In the base joint of a robot arm, this hub passes the reducer's torque to the torque sensor and clamps the main bearing's inner ring against it.

Take the face that meets the sensor as z = 0. The sensor has twelve M8 screws on a 78 mm circle (first at 15°) and a 6 mm dowel at 90°. The bearing ring has a 100 mm bore and ends at z = 17, followed by a 0.5 mm shim of 110 mm outside diameter.

The flexspline bears at z = 23. It has a 32 mm bore, eight M10 screws on 56 mm (first at 22.5°) and two 8 mm dowels, 16 mm long, on 58 mm at 0° and 180°. A cable tube, 25 mm outside and 21 inside, ends at z = 15.

The dowels alone must hold the brake's 1280 N m. Grease on the reducer's side; all screws go in with thread locker, which also seals threads that run through. Quantity: 200 a year.

The dowels settle the material. Each carries 1280 / (2 × 0.029) = 22 kN, and with 8 mm of its length in the hub it presses on the hole with 22 000 / 64 = 345 MPa. That is above the yield of 6061-T6, so the hub is tempered 42CrMo4.

It is turned as a thick disc. The front, 99.98 mm across, fits the bearing's bore. A 110 mm collar behind it gives the shim and inner ring a 5 mm shoulder. A tool with a 0.4 mm nose leaves a round in the corner between the two, and the shim, whose 100.1 mm bore clears the front by only 0.06 mm, would stand 0.19 mm off a plain shoulder. So a groove in the collar's face, 1 mm wide and 0.5 mm deep, runs round the front. It takes the round below the shim and, between the chamfers, leaves 3.3 mm of the shoulder to bear. A groove in the front would be wider than the shim is thick, and the shim could slip off centre onto the groove's own round. The 23 mm between sensor and flexspline is solid, so both sets of screws have threads right through.

A 3 mm spigot centres the flexspline. Inside, the cable tube stands on a step 8 mm below the flexspline's face, which fixes its position along the axis.

The dowel holes are reamed with the flexspline screwed on, since holes made apart would not line up. In the hub they stay 0.02 mm tight, so the dowels cannot work out into the gear.

CAD program (CadQuery, mm):

```python
"""Output hub 45. z runs from the joint's seam, so the face that meets the sensor, the brief's z = 0, is at z = 29 here."""

import math
import cadquery as cq

SEAM = 1  # gap between two links, closed by a slide ring
EDGE, FINE_EDGE = 0.5, 0.2  # chamfer on turned edges, and where a narrow face has to bear
FIT = 0.02
DOWEL_GRIP = 0.02  # the holes for a flexspline's dowels are so much under size in its hub, so that none can walk out into the cup
BEARING_FIT = 0.01
SHIM = 0.5  # behind the inner ring; it is picked, in steps of 0.01, to give the nip
SHIM_GROOVE = (1, 0.5)  # in the shoulder's face, so that the shim clears the tool's round and stays centred: width and depth
BOND = 0.025
DRILL_POINT = 140  # of carbide drills


class Bolts:
    """A ring of screws or dowels: diameter, length, count, circle diameter and the angle of the first."""

    def __init__(self, d, length, count, circle=0, start=0):
        self.d = d
        self.length = length
        self.count = count
        self.circle = circle
        self.start = start


CUP_PILOT = 3
TUBE_SEAT = 8

rim_w = 18
neck_d = 110  # seal land
retainer = (172, 5, 2)  # diameter, thickness, spigot
bearing = (100, 150, 20)  # crossed rollers: bore, outer diameter, width
pilot = 3  # the sensor reaches so far into the bearing
shoulder_w = 6  # of the output hub
cup_bore = 32
tube = (25, 2)  # output tube: diameter, wall
hub_bolts = Bolts(8, 35, 12, 78, 15)
cup_bolts = Bolts(10, 20, 8, 56, 22.5)
hub_pin = Bolts(6, 16, 1, 78, 90)
cup_pins = Bolts(8, 16, 2, 58)  # hardened; without help from the screws they bear the drive's peak and its brake's torque

z_bearing = rim_w + SEAM + retainer[1] + retainer[2]
z_shoulder = z_bearing + bearing[2]
z_cup = z_shoulder + shoulder_w


def ring(bolts, z):
    """Places on a bolt circle at z."""
    return cq.Workplane("XY", origin=(0, 0, z)).polarArray(bolts.circle / 2, bolts.start, 360, bolts.count)


def reamed(pins, d, z, way):
    """Blind holes for dowels that go half way in; way is the side along z that they are drilled towards."""
    r, depth = d / 2, pins.length / 2 + EDGE
    tip = r / math.tan(math.radians(DRILL_POINT / 2))
    tool = (
        cq.Workplane("XZ")
        .polyline([(0, 0), (r, 0), (r, way * depth), (0, way * (depth + tip))])
        .close()
        .revolve(360, (0, 0, 0), (0, 1, 0))
        .val()
    )
    return ring(pins, z).eachpoint(lambda place: tool.moved(place), useLocalCoordinates=True)


start = z_bearing + pilot
plug, spigot, neck = bearing[0] / 2 - BEARING_FIT, cup_bore / 2 - FIT, neck_d / 2
seat, bore, shoulder = tube[0] / 2 + BOND, tube[0] / 2 - tube[1], z_shoulder + SHIM
width, depth = SHIM_GROOVE
lip = depth / 3  # chamfer on the groove's outer edge
top, step = z_cup + CUP_PILOT, z_cup - TUBE_SEAT

outline = [
    # from the bore to the inner ring's shoulder
    (bore, start + EDGE),
    (bore + EDGE, start),
    (plug - EDGE, start),
    (plug, start + EDGE),
    (plug, shoulder + depth),
    (plug + width, shoulder + depth),
    (plug + width, shoulder + lip),
    (plug + width + lip, shoulder),
    (neck - EDGE, shoulder),
    (neck, shoulder + EDGE),
    (neck, z_cup - EDGE),
    (neck - EDGE, z_cup),
    # from the flexspline's pilot to the step that the output tube stands on
    (spigot, z_cup),
    (spigot, top - EDGE),
    (spigot - EDGE, top),
    (seat + EDGE, top),
    (seat, top - EDGE),
    (seat, step),
    (bore + FINE_EDGE, step),
    (bore, step - FINE_EDGE),
]

# Threads are plain, at their major diameter.
# The flexspline comes with pilot holes. It is screwed on, the holes are reamed through both, and the two are marked and stay a pair.
result = (
    cq.Workplane("XZ")
    .polyline(outline)
    .close()
    .revolve(360, (0, 0, 0), (0, 1, 0))
    .cut(ring(hub_bolts, start).circle(hub_bolts.d / 2).extrude(z_cup - start))
    .cut(ring(cup_bolts, start).circle(cup_bolts.d / 2).extrude(z_cup - start))
    .cut(reamed(cup_pins, cup_pins.d - DOWEL_GRIP, z_cup, -1))
    .cut(reamed(hub_pin, hub_pin.d, start, 1))
)
```
